Left wall and leg of a wooden robot, carrying its moving parts. Datum: table under the body's middle; y rearward, z up.

- Foot plate: top z = 5.5; slot 9 × 2.7 at y = 13.7, screw at 5.5.
- Floor: z = 27 to 29.5; leg slot y = -2.4 to 21.8, screw at -10.3.
- Chest at y = -30.25: 8.5 mm tabs at z = 39.6 and 66.3, screw at 53.
- Back at y = 30.25: 11.5 mm tab at z = 61.2.
- Battery board, y = 31.5 to 34: 8.5 mm tab at z = 39.4.
- Head rests at z = 76.5; its 3 × 2.5 pivot turns at (30.25, 78.5).
- Arm shaft, 2 mm, at (-9.4, 58.8), 29 N; cam hub, 13 mm, at (17.75, 66).
- M2 screws: switch, 9.5 apart about (15.5, 38.7); stop at (-4.6, 41).
- Palm load: 50 N down at y = 0.
- 30,000 yearly.

This one wall places the arm shaft, the hub, the head's pivot and the switch, so their distances come from a single cut. It is 2.5 mm plywood, cut by laser.

The leg is part of the wall, 24 mm wide, and carries 50 N, 9.7 mm off its middle, at about 3 MPa without a joint. It ends in a tab with spring slits.

The arm shaft runs in a closed 2.3 mm hole. Above it a 3.5 mm bridge takes upward push, and the shaft is fed in endwise. A slot above the bridge and a slit beside it are also cut. The hub's hole is 13.5 mm, which steadies the hub with a little play.

An ear of 5 mm radius holds the head's pivot in a 4.4 mm hole. The pivot is 3.9 mm over its corners, so it turns freely. At the rear edge, slits beside the battery board's notch let its sides spring. There is also a 6.5 × 3.2 mm window low at the rear.

CAD program (build123d, mm):

```python
"""Left side."""

from build123d import *

PLY = 2.5  # basswood craft plywood; the arms and the cam are birch
SLOT_W = PLY + 0.2
TAB = 8.5
LEG_TAB = 9
BACK_TAB = 11.5
SLIT_ROOT, FINGER = 2.3, 2.4  # relief slits leave a springy finger at each side of a tab
SLIT = 0.4  # two passes of the beam wide
PILOT = 1.8
CLEAR = 2.5
SCREW_SLOT = 4  # depth of the notch in a panel's edge that a screw bites into
BOLT_CLEAR = 2.2
ROD_D = 2
RUN_PLAY = 0.3
LEAD_IN = 0.3
PAD_H = 3
FOOT_Z = PAD_H + PLY
FLOOR_Z = 29.5
MOUTH_Z = 76.5
IN_Y = 29
OUT_Y = IN_Y + PLY
WALL_Y = IN_Y + PLY / 2
EDGE_Y = OUT_Y + PLY
CHEEK_RISE = 5.5  # slanted corners of the side walls
CHEST_TAB_Z = (39.6, 66.3)
CHEST_SCREW_Z = 53
BACK_TAB_Z = 61.2
FLOOR_SCREW_Y = -10.3
WIRE_WINDOW_Y, WIRE_WINDOW_Z, WIRE_WINDOW_SIZE = 21.7, (33, 34.5), (6.5, 3.2)  # the left one lies under the switch
BOARD_TAB_Z, BOARD_SLIT_SPAN, BOARD_SLIT_DEPTH = 39.4, 13, 4.6
LEG_Y, LEG_W, LEG_TAB_Y, LEG_SCREW_Y = 9.7, 24, 13.7, 5.5
NECK = (WALL_Y, 78.5)
EAR_R = 5
EAR_HOLE = 4.4
SHOULDER = (-9.4, 58.8)
SHAFT_SLIT_W, SHAFT_SLIT_TOP = 2, 72
SHAFT_BRIDGE = 3.5  # wood over the shaft's hole, behind the arm
STOP = (-4.6, 41)
GEARBOX_W = 22.5
CAM = (IN_Y - GEARBOX_W / 2, 66)
HUB_D, HUB_PLAY = 13, 0.5
SWITCH = (15.5, 38.7)
SWITCH_HOLES = 9.5
MIN, MID, MAX = Align.MIN, Align.CENTER, Align.MAX


def outline(*points):
    """A polygon; a third number rounds that corner."""
    with BuildSketch() as sketch:
        with BuildLine():
            Polyline(*[p[:2] for p in points], close=True)
        make_face()
        for x, y, radius in (p for p in points if len(p) == 3):
            fillet(sketch.vertices().sort_by_distance((x, y, 0))[0], radius)
    return sketch.sketch


def edge(x, y, facing):
    """A place on a panel's edge, with its Y pointing out of the panel."""
    return Location((x, y), {"up": 0, "left": 90, "down": 180, "right": -90}[facing])


def tab(width):
    """A tab with lead-in corners."""
    half = width / 2
    return outline((-half, 0), (half, 0), (half, PLY - LEAD_IN), (half - LEAD_IN, PLY), (LEAD_IN - half, PLY), (-half, PLY - LEAD_IN))


def tab_slits(width):
    """Two L-shaped slits that let a tab's sides give as it enters its slot."""
    with BuildSketch() as sketch:
        with Locations((width / 2 - FINGER, -SLIT_ROOT)):
            Rectangle(SLIT, SLIT_ROOT + PLY, align=(MIN, MIN))
            Rectangle(FINGER + SLIT, SLIT, align=(MIN, MIN))
        mirror(about=Plane.YZ)
    return sketch.sketch


def screw_notch():
    with BuildSketch() as sketch:
        Rectangle(PILOT, SCREW_SLOT, align=(MID, MAX))
    return sketch.sketch


def body_side(window_z):
    """A side wall with its leg and ear, in (y, z)."""
    y, z = SHOULDER
    half = (ROD_D + RUN_PLAY) / 2
    with BuildSketch() as sketch:
        add(outline((-OUT_Y, FLOOR_Z), (EDGE_Y, FLOOR_Z), (EDGE_Y, MOUTH_Z), (-OUT_Y, MOUTH_Z),
                    (-EDGE_Y, MOUTH_Z - CHEEK_RISE, 3), (-EDGE_Y, FLOOR_Z + CHEEK_RISE, 3)))
        with Locations((LEG_Y, FOOT_Z)):
            Rectangle(LEG_W, FLOOR_Z - FOOT_Z, align=(MID, MIN))
        with Locations(edge(LEG_TAB_Y, FOOT_Z, "down")):
            add(tab(LEG_TAB))
            add(tab_slits(LEG_TAB), mode=Mode.SUBTRACT)
        with Locations(edge(LEG_SCREW_Y, FOOT_Z, "down"), edge(FLOOR_SCREW_Y, FLOOR_Z, "down")):
            add(screw_notch(), mode=Mode.SUBTRACT)
        with Locations(NECK):
            Circle(EAR_R)
            Rectangle(EAR_R, EAR_R, align=(MAX, MAX))
            Circle(EAR_HOLE / 2, mode=Mode.SUBTRACT)
        with Locations(*[(-WALL_Y, height) for height in CHEST_TAB_Z]):
            Rectangle(SLOT_W, TAB, mode=Mode.SUBTRACT)
        with Locations((WALL_Y, BACK_TAB_Z)):
            Rectangle(SLOT_W, BACK_TAB, mode=Mode.SUBTRACT)
        with Locations((-WALL_Y, CHEST_SCREW_Z)):
            Circle(CLEAR / 2, mode=Mode.SUBTRACT)
        with Locations((WIRE_WINDOW_Y, window_z)):
            RectangleRounded(*WIRE_WINDOW_SIZE, 1, mode=Mode.SUBTRACT)
        # Sprung notch for the battery board
        with Locations((EDGE_Y, BOARD_TAB_Z)):
            Rectangle(PLY, TAB, align=(MAX, MID), mode=Mode.SUBTRACT)
        for way, align in ((1, MAX), (-1, MIN)):
            with Locations((EDGE_Y - BOARD_SLIT_DEPTH, BOARD_TAB_Z + way * BOARD_SLIT_SPAN / 2)):
                Rectangle(BOARD_SLIT_DEPTH, SLIT, align=(MIN, align), mode=Mode.SUBTRACT)
                Rectangle(SLIT, FINGER + SLIT, align=(MIN, align), mode=Mode.SUBTRACT)
        # The arm shaft is fed endwise through a closed hole, which bears the stop's upward push
        with Locations(SHOULDER):
            Circle(half, mode=Mode.SUBTRACT)
        with Locations((y, z + half + SHAFT_BRIDGE)):
            Rectangle(2 * half, MOUTH_Z - z, align=(MID, MIN), mode=Mode.SUBTRACT)
        with Locations((y + half + SHAFT_SLIT_W, z)):
            Rectangle(SHAFT_SLIT_W, SHAFT_SLIT_TOP - z, align=(MIN, MIN), mode=Mode.SUBTRACT)
    return sketch.sketch


with BuildPart() as part:
    with BuildSketch():
        add(body_side(WIRE_WINDOW_Z[0]))
        with Locations(CAM):  # steadies the cam hub
            Circle((HUB_D + HUB_PLAY) / 2, mode=Mode.SUBTRACT)
        with Locations(STOP):
            Circle(BOLT_CLEAR / 2, mode=Mode.SUBTRACT)
        with Locations(SWITCH), GridLocations(SWITCH_HOLES, 0, 2, 1):
            Circle(BOLT_CLEAR / 2, mode=Mode.SUBTRACT)
    extrude(amount=PLY)

result = part.part
```
